At the top of a quadcopter's mast, a satellite receiver with a built-in compass has to sit level on the end of an upright 5 mm carbon rod. The receiver weighs 28 g and has a flat round base of 36 mm, to which it can be glued; from the lower end of the joint as datum, the rod reaches 10 mm up and the receiver's base is at 20 mm. Nothing magnetic may come near the compass, weight up here shakes the mast, and the aircraft flies in rain. We need 200 a year.

A 5 mm rod has to carry a 36 mm face squarely, and the material must not pull at the compass. Aluminium 6061-T6 suits both. Turned in one piece, the face comes out square to the bore. It is tumbled and left bright, as bare 6061 stands rain well. Only where it touches wet carbon does it corrode, so the rod is set in epoxy that fills the gap all round, with a bead that closes the bore's mouth to water.

The rod is glued into a 5.1 mm bore, 10 mm deep, whose flat end sets the height. The stem round it is 11 mm across, so the wall is about 3 mm. Above 12 mm the stem opens in a cone to the full 36 mm of the receiver's base and ends in a rim 1.5 mm thick.

The cone supports the rim without the weight of a full cylinder: the piece comes to about 5.5 cm³, or 15 g. The wide face gives the glue 10 cm², ample for a 28 g receiver.

The part in CadQuery (millimetres):

```python
"""Antenna seat."""

import cadquery as cq

LEAD_IN = 0.5
MAST_D = 5
SEAT_STEM_D, SEAT_STEM_L, SEAT_D, SEAT_H, SEAT_BORE = 11, 12, 36, 20, 10

SEAT_OUTSIDE = ((SEAT_STEM_D / 2 - LEAD_IN, 0), (SEAT_STEM_D / 2, LEAD_IN), (SEAT_STEM_D / 2, SEAT_STEM_L), (SEAT_D / 2, SEAT_H - 1.5), (SEAT_D / 2, SEAT_H))

seat = (
    cq.Workplane("XZ")
    .polyline([(0, 0), *SEAT_OUTSIDE, (0, SEAT_H)])
    .close()
    .revolve(360, (0, 0, 0), (0, 1, 0))
    .cut(cq.Workplane("XY").circle((MAST_D + 0.1) / 2).extrude(SEAT_BORE))
)

result = seat
```
